- Carries the short shaft that brings a robot's last axis its drive, inside an aluminium wrist.
- Datum: lower face of a web in the wrist, on the shaft's axis; down is plus. The web is 19 thick, with a Ø52 bore and four M5 threads on Ø63.
- Two angular-contact bearings, 20 × 42 × 12, lie at -19 to -7 and at 11 to 23. A nut clamps their inner rings on an 18 mm spacer.
- A mitre gear overhangs above, with its hub ending at -29. Its torque is 9.5 N m peak at a mean radius of 17 mm.
- Room below: Ø80 down to 17; a reducer at 48.
- Temperature may rise 50 K; oil and grease.
- 300 a year.

The mitre teeth push with 9.5 N m / 17 mm = 560 N, outside the bearings, and their mesh suffers if the shaft tilts. Both outer rings must therefore sit tight and in line.

The housing is steel, though the wrist is aluminium. An aluminium seat would grow 0.02 mm more than the rings over 50 K and lose the whole 0.02 of grip. C45 grows with them. It is turned from bar, and both seats are ground true to each other.

A pilot of Ø51.94 fills the web's bore. The flange is Ø75 and 8 thick, within the Ø80 room, with four holes for M5 screws. A Ø52 barrel runs on to 23 and holds the lower bearing, so the two stand 30 mm apart between centres. The wall round them is 5 thick.

Between the seats a shoulder of Ø37 is 18 long, the same as the spacer, so grinding the spacer sets the preload.

CAD program (build123d, mm):

```python
"""J6 input housing."""

import math
from collections import namedtuple
from build123d import *

def polar(r, degrees):
    return (r * math.cos(math.radians(degrees)), r * math.sin(math.radians(degrees)))


def ring(count, pcd, start=0):
    return tuple(polar(pcd / 2, start + 360 * k / count) for k in range(count))


def corners(w, h):
    return [(sx * w / 2, sy * h / 2) for sx, sy in ((1, 1), (-1, 1), (-1, -1), (1, -1))]


STOCK = 3
PLAY = 0.06
GRIP = 0.02
PITCH = {3: 0.5, 4: 0.7, 5: 0.8, 6: 1, 8: 1.25, 10: 1.5, 12: 1.75, 16: 1.5}
CLEAR = {3: 3.4, 4: 4.5, 5: 5.5, 6: 6.6, 8: 9, 10: 11, 12: 13.5}
SHAFT_BEARING = (20, 42, 12)
J6_WEB = (47, 66)
J6_PILOT, J6_FLANGE, J6_SCREWS = 52, (75, 8), ring(4, 63, 45)  # the J6 input housing


def outline(points, at=Plane.XY):
    """A polygon; a third number rounds that corner."""
    with BuildSketch(at) as sketch:
        with BuildLine():
            Polyline(*[p[:2] for p in points], close=True)
        make_face()
        for u, v, radius in (p for p in points if len(p) > 2):
            fillet(sketch.vertices().sort_by_distance((u, v, 0))[0], radius)
    return sketch.sketch


def spin(points, at=Plane.XY, mode=Mode.ADD, arc=360):
    """Revolves an outline (radius, height) about the normal of a plane."""
    revolve(outline(points, Plane(at.origin, at.x_dir, -at.y_dir)), Axis(at.origin, at.z_dir), arc, mode=mode)


def prism(points, at, start, end, mode=Mode.ADD):
    extrude(outline(points, at.offset(start)), end - start, at.z_dir, mode=mode)


def slab(w, h, radius, start, end, at=Plane.XY, centre=(0, 0), mode=Mode.ADD):
    prism([(centre[0] + u, centre[1] + v, radius)[: 3 if radius else 2] for u, v in corners(w, h)], at, start, end, mode)


FLAT_CORNER, POINT_ANGLE, TWIST_ANGLE = 10, 140, 118
Seat = namedtuple("Seat", "name at d cored depth rise lead", defaults=(0, STOCK, 0))  # a round face, or with a lead-in a fitted bore
Flat = namedtuple("Flat", "name at w h rise", defaults=(STOCK,))
Slot = namedtuple("Slot", "name at w length depth")  # along X of its plane
Holes = namedtuple("Holes", "name at points d depth kind rise point", defaults=("drill", 0, POINT_ANGLE))  # kind: drill, tap, ream or sink


def drilled(holes):
    """Diameter and full depth of the drill that opens these holes."""
    if holes.kind == "tap":
        return round(holes.d - PITCH[holes.d] + 0.001, 1), holes.depth + 2 * PITCH[holes.d]
    return (holes.d - 0.2, holes.depth + (0.5 if holes.point == TWIST_ANGLE else 1)) if holes.kind == "ream" else (holes.d, holes.depth)


def machine(cuts):
    for cut in cuts:
        if isinstance(cut, Flat):
            slab(cut.w, cut.h, FLAT_CORNER, 0, cut.rise + 1, cut.at, mode=Mode.SUBTRACT)
        elif isinstance(cut, Slot):
            with BuildSketch(cut.at) as sketch:
                SlotOverall(cut.length, cut.w)
            extrude(sketch.sketch, -cut.depth, mode=Mode.SUBTRACT)
        elif isinstance(cut, Seat):
            r, top = cut.d / 2, cut.rise + 1
            mouth = [(r, -cut.lead), (r + cut.lead, 0), (r + cut.lead, 0.01), (0, 0.01)] if cut.lead else [(r, top), (0, top)]
            spin([(0, -cut.depth), (r, -cut.depth), *mouth], cut.at, Mode.SUBTRACT)
        else:
            d, depth = drilled(cut)
            point = 0 if cut.kind == "sink" else d / 2 / math.tan(math.radians(cut.point / 2))
            pilot = [(d / 2, -depth), (d / 2, -cut.depth)] if d < cut.d else []
            with BuildPart(mode=Mode.PRIVATE) as hole:
                spin([(0, -depth - point), *pilot, (cut.d / 2, -cut.depth), (cut.d / 2, cut.rise + 0.01), (0, cut.rise + 0.01)])
            add([place * hole.part for place in spots(cut.at, cut.points)], mode=Mode.SUBTRACT)


def spots(at, points, lift=0, on=Location()):
    return [on * at.location * Pos(u, v, lift) for u, v in points]


def bearing_seats(d, start, low, high, end):
    """A bore with a shoulder between two seats."""
    r = d / 2
    return [(r + 0.8, start), (r, start + 0.8), (r, low), (r - 2.5, low), (r - 2.5, high), (r, high), (r, end - 0.8), (r + 0.8, end)]


J6_NUT_Z = 77 + SHAFT_BEARING[2]
J6_HOUSING_JIG = [Holes("screw holes", Plane.XY.offset(J6_FLANGE[1]), J6_SCREWS, CLEAR[5], J6_FLANGE[1] + 0.5)]


def j6_housing_sections():
    pilot, (flange, thick), nose, end = (J6_PILOT - PLAY) / 2, J6_FLANGE, J6_WEB[0] - J6_WEB[1], J6_NUT_Z - J6_WEB[1]
    return ([(pilot - 0.8, nose), (pilot, nose + 0.8), (pilot, 0), (flange / 2 - 0.5, 0), (flange / 2, 0.5), (flange / 2, thick - 0.5), (flange / 2 - 0.5, thick),
             (J6_PILOT / 2, thick), (J6_PILOT / 2, end - 0.5), (J6_PILOT / 2 - 0.5, end)], bearing_seats(SHAFT_BEARING[1] - GRIP, nose, nose + SHAFT_BEARING[2], end - SHAFT_BEARING[2], end))


outside, inside = j6_housing_sections()
with BuildPart() as part:
    spin(outside + inside[::-1])
    machine(J6_HOUSING_JIG)

result = part.part
```
